The front of a laboratory machine is a door that slides straight up. This part is its outer face. Datum: the door's foremost plane; heights are from the bench, widths from the middle.

- Two crossbars carry it, their front faces 17 mm behind the datum. Each has six M4 threads at 240 mm pitch, at heights 193 and 772 mm.
- A clear pane, 5 mm thick and 1,402 mm wide, lies on the upper bar and covers heights 276 to 784 mm. It is fixed to this part's back.
- The user looks through a field of at least 1,200 x 380 mm.
- One hand lifts or lowers the door from anywhere along its lower part, with up to 50 N.
- Fixed covers begin at ±770 mm and end at height 950 mm; a sill lies at 128 mm.
- Slide plates cross behind it at 45.5 mm.
- Wiped with ethanol, 10 to 30 °C. 300 a year.

At 300 a year, a face 1.5 m wide calls for a cheap tool, so it is thermoformed from ABS with a 4 mm wall and then trimmed. Forming asks for draft and soft edges: the sides lean 3° and the upper front edge has a 50 mm radius. The shell is 1,530 mm wide, 815 mm high and 44 mm deep, just clear of the slide plates.

Two recesses bring the skin to its supports. The large one is 8 mm deep, so its back lies at 12 mm, on the pane. The lower one is 13 mm deep, so its back lies at 17 mm, directly on the lower bar. That second recess is also the grip, 1,264 mm long and 48 mm high, and the hand's pull goes straight into the bar.

The window is trimmed out at 1,362 x 441 mm. Screw holes are 5.5 mm for M4, since ABS grows more than the aluminium bars.

The part in CadQuery (millimetres):

```python
"""Door skin."""

import math
import cadquery as cq

RIGHT = (1, 0, 0)
BACK = (0, 1, 0)
CLEARANCE = {3: 3.4, 4: 4.5, 5: 5.5, 6: 6.6, 8: 9}
HEIGHT = 1120
PANE = 5
PANEL_PLAY = 1
SKIN = 4
DRAFT = 3
COVER_TOP = 950
COVER_NOSE = 50
DOOR_HALF = 765
DOOR_LOW = 135
DOOR_DEEP = 44
RECESS, RECESS_Z, RECESS_DEEP = (1460, 540), 525, 8
DOOR_WINDOW, DOOR_WINDOW_Z = (1362, 441), 517
GRIP, GRIP_Z, UPPER_BAR_Z = (1264, 48), 193, 772
SCREW_D, SCREW_LENGTH = 4, 20
UPPER_SCREWS, LOWER_SCREWS = (RECESS_DEEP, UPPER_BAR_Z), (RECESS_DEEP + PANE, GRIP_Z)


def rounded(width, height, corner):
    return cq.Sketch().rect(width, height).vertices().fillet(corner)


def door_body(wall=0):
    """The door as a solid, less a wall; it runs on past its rim and its lower edge."""
    low, past, slope = DOOR_LOW - 15, COVER_NOSE, math.tan(math.radians(DRAFT))

    def half(y):
        return DOOR_HALF - wall - (DOOR_DEEP - y) * slope

    top, nose = COVER_TOP - wall, COVER_NOSE - wall
    bend = nose * (1 - math.sqrt(0.5))
    side = (
        cq.Workplane("YZ", origin=(-DOOR_HALF, 0, 0))
        .moveTo(wall, low)
        .lineTo(2 * COVER_NOSE, low)
        .lineTo(2 * COVER_NOSE, top)
        .lineTo(wall + nose, top)
        .threePointArc((wall + bend, top - bend), (wall, top - nose))
        .close()
        .extrude(2 * DOOR_HALF)
    )
    body = (
        cq.Workplane("XY", origin=(0, 0, low))
        .polyline([(-half(wall), wall), (half(wall), wall), (half(past), past), (-half(past), past)])
        .close()
        .extrude(COVER_TOP - low)
        .intersect(side)
    )
    body = (
        body.edges()
        .filter(
            lambda e: abs(e.Center().x) > DOOR_HALF - 10
            and e.Center().y < DOOR_DEEP - 1
            and e.Center().z > low + 1
        )
        .fillet(4 * SKIN - wall)
    )
    for size, z, deep, corner, lean in (
        (RECESS, RECESS_Z, RECESS_DEEP, 22, 45),
        (GRIP, GRIP_Z, RECESS_DEEP + PANE, 23.5, 30),
    ):
        grow = wall * math.tan(math.radians(45 - lean / 2))
        width, height = size[0] + 2 * grow, size[1] + 2 * grow
        recess = (
            cq.Workplane(cq.Plane((0, wall, z), RIGHT, BACK))
            .placeSketch(rounded(width, height, corner + grow))
            .extrude(deep, taper=lean)
        )
        mouth, floor = (
            cq.selectors.BoxSelector(
                (-width / 2 - 1, y - 0.01, z - height / 2 - 1),
                (width / 2 + 1, y + 0.01, z + height / 2 + 1),
            )
            for y in (wall, wall + deep)
        )
        body = body.cut(recess)
        body = body.edges(mouth).fillet(4 * SKIN - wall)
        body = body.edges(floor).fillet(2 * SKIN + wall)
    return body


room = (
    cq.Workplane("XY")
    .box(2 * (DOOR_HALF + 1), DOOR_DEEP + 1, HEIGHT - DOOR_LOW, centered=(True, False, False))
    .translate((0, -1, DOOR_LOW))
)
window = (
    cq.Workplane("XZ", origin=(0, 0, DOOR_WINDOW_Z))
    .placeSketch(rounded(*DOOR_WINDOW, 8))
    .extrude(-DOOR_DEEP)
)
skin = door_body().cut(door_body(SKIN)).intersect(room).cut(window)

for y, z in (UPPER_SCREWS, LOWER_SCREWS):
    skin = skin.cut(
        cq.Workplane("XZ", origin=(0, y + SCREW_LENGTH, z))
        .rarray(240, 1, 6, 1)
        .circle((CLEARANCE[SCREW_D] + PANEL_PLAY) / 2)
        .extrude(SCREW_LENGTH + 1)
    )

result = skin
```
